It carries a 3 mm microfibre cloth under a robot's water bin, spreads water over it, floats 0.8 mm down and 3.4 mm up from its working height, and comes off by hand with about 14 N (datum: floor under the robot's centre, x ahead). The bin's underside is at z 12.1, with slots 5.3 mm long in x and 6.1 mm wide in y through its 2 mm floor at x −92, y ±54, each under a blind pocket of 5.5 by 7.9 mm that ends at z 21.75; beyond y ±72 the robot's floor is at z 10. Valves drip at x −65, y 0, ±32 and ±64, with bills down to z 7.6, and two springs of 12 mm diameter round the slots press down with 1.6 N in all. The cloth grips hook tapes of 20 by 36 by 1 mm, the plate must stay within radius 140 and behind x −40, and it meets door sills head-on; 100,000 a year.

Clips, ramp and water groove fit in one injection-moulded piece. ABS is stiff enough for the wide plate and springy enough for the clips.

The plate is 2 mm thick, at z 3 to 5, with an upturned rim for stiffness. The rim ends at z 6.5, so it stays under the robot's floor after rising 3.4 mm. In front, a 30° ramp starts 0.8 mm above the ground, lifts the plate over sills and shields the cloth's edge. Within y ±70 it climbs to z 8.7, where there is more room above.

Each clip has two legs with 0.65 mm barbs. They bend 0.5 mm to pass the slot: 1.5 × 1.15 × 0.5 / 10.4² = 0.8% strain, safe for daily use. Windows beside the legs let the mould form the barbs without slides.

Holes of 6 mm let the valves' bills enter as the plate rises. A groove 188 mm long spreads the water. Shallow cups hold the springs, and 0.7 mm recesses the tapes. The two side recesses, at x −87, y ±76, stay 2 mm clear of the plate's round edge and of the water groove. Only 7 mm further back they would run out over the edge, and a corner of each tape would jut out 3 mm with its adhesive bare.

The model, in CadQuery:

```python
"""Mop plate. Two clips hold it under the bin and let it float; their barbs are ramped both ways, and it pulls off by hand with about 14 N."""

import math
import cadquery as cq

RADIUS = 160
WALL = 2
DRAFT = 0.6
FLOOR_Z = 10  # ground clearance
FLOOR_TOP = FLOOR_Z + WALL
BIN_Z = FLOOR_TOP + 0.1
DRIP_X = -65
DRIP_PITCH = 32
DRIPS = [(DRIP_X, DRIP_PITCH * k) for k in range(-2, 3)]
MOP_R, MOP_FRONT, MOP_HALF, MOP_Z = 137, -58, 100, 3
MOP_DROP, MOP_RISE = 0.8, 3.4  # it floats on two clips
RAMP_Z, RAMP_ANGLE, RAMP_HALF = 0.8, 30, 70
RAMP_TOPS = (BIN_Z - MOP_RISE, FLOOR_Z - MOP_RISE - 0.1)  # under the bin, and under the chassis
CLIPS, CLIP_W, CLIP_HALF, CLIP_T, CLIP_BARB, CLIP_PLAY = [(-92, 54), (-92, -54)], 5, 2.9, 1.1, 0.65, 0.15
BARB_Z = BIN_Z + WALL + MOP_DROP - CLIP_PLAY
MOP_SPRING_D = 12
MOP_TAPES = [(-84, 0, 0), (-116, 0, 0), (-87, 76, 90), (-87, -76, 90)]  # the side ones lie between the water groove and the round edge
TAPE_SEAT = 0.7
TAPE_W, TAPE_L = 20, 36
SIDES = (1, -1)


def mop_block(z0, z1, inset=0, front=MOP_FRONT):
    """The mop's plan lies at z0 and narrows by the draft toward z1."""
    base = cq.Workplane("XY", origin=(0, 0, z0))
    disc = base.circle(MOP_R - inset).extrude(z1 - z0, taper=DRAFT)
    block = (
        base.center((front - RADIUS) / 2, 0)
        .rect(front + RADIUS, 2 * (MOP_HALF - inset))
        .extrude(z1 - z0, taper=DRAFT)
    )
    return disc.intersect(block)


def ramp_x(z):
    """Where the underside of the mop's ramp reaches that height."""
    return MOP_FRONT + WALL + (z - RAMP_Z) / math.tan(math.radians(RAMP_ANGLE))


top, peak = MOP_Z + WALL, BARB_Z + CLIP_BARB
leg = [(CLIP_HALF - 0.15, MOP_Z + 1), (CLIP_HALF - 0.15, top), (CLIP_HALF, BARB_Z), (CLIP_HALF + CLIP_BARB, peak), (CLIP_HALF - 0.4, peak + 2.4),
       (CLIP_HALF - CLIP_T + 0.05, peak + 2.4), (CLIP_HALF - CLIP_T - 0.25, MOP_Z + 1)]

plate = mop_block(MOP_Z, RAMP_TOPS[1]).cut(mop_block(RAMP_TOPS[1], top, 1.6, MOP_FRONT + 1))

# The ramp lifts it over sills and shields the cloth's edge
for height, half in zip(RAMP_TOPS, (RAMP_HALF, MOP_HALF)):
    tip = ramp_x(height - 0.6)
    ramp = [(MOP_FRONT - 0.05, top), (MOP_FRONT, RAMP_Z), (ramp_x(RAMP_Z), RAMP_Z), (tip, height - 0.6), (tip, height), (tip - 3, height), (ramp_x(top - 2.3), top)]
    plate = plate.union(cq.Workplane("XZ").polyline(ramp).close().extrude(half, both=True))

# Holes under the drip valves, the groove that spreads their water, and the seats of the hook tapes
underside = cq.Workplane("XY", origin=(0, 0, MOP_Z))
plate = plate.cut(underside.pushPoints(DRIPS).circle(3).extrude(WALL))
plate = plate.cut(underside.center(DRIP_X, 0).rect(3, 2 * MOP_HALF - 12).extrude(TAPE_SEAT))
for x, y, angle in MOP_TAPES:
    seat = (
        cq.Workplane("XY", origin=(x, y, MOP_Z))
        .rect(TAPE_W + 0.5, TAPE_L + 0.5)
        .extrude(TAPE_SEAT)
        .edges("|Z")
        .fillet(3)
        .rotate((x, y, 0), (x, y, 1), angle)
    )
    plate = plate.cut(seat)

# The clips, each in a cup into which a spring's end coil is wound tight
leg_top = BARB_Z + 3.5
leg_spread = 2 * (leg_top - MOP_Z) * math.tan(math.radians(0.5))
for x, y in CLIPS:
    cup = (
        cq.Workplane("XY", origin=(x, y, top))
        .circle((MOP_SPRING_D + 2.6) / 2)
        .circle((MOP_SPRING_D - 0.3) / 2)
        .extrude(1.5)
    )
    plate = plate.union(cup)
    # The legs widen toward the plate
    wedge = (
        cq.Workplane("XY", origin=(x, y, MOP_Z))
        .rect(CLIP_W + leg_spread, 20 + leg_spread)
        .extrude(leg_top - MOP_Z, taper=0.5)
    )
    for s in SIDES:
        # The opening under the clip's barb
        window = (
            cq.Workplane("XY")
            .center(x, y + s * (CLIP_HALF + (CLIP_BARB + 0.75) / 2))
            .rect(CLIP_W + 0.6, CLIP_BARB + 1.05)
            .extrude(top)
        )
        clip = (
            cq.Workplane("YZ", origin=(x, 0, 0))
            .polyline([(y + s * v, z) for v, z in leg])
            .close()
            .extrude(CLIP_W, both=True)
            .intersect(wedge)
        )
        plate = plate.cut(window).union(clip)

result = plate
```
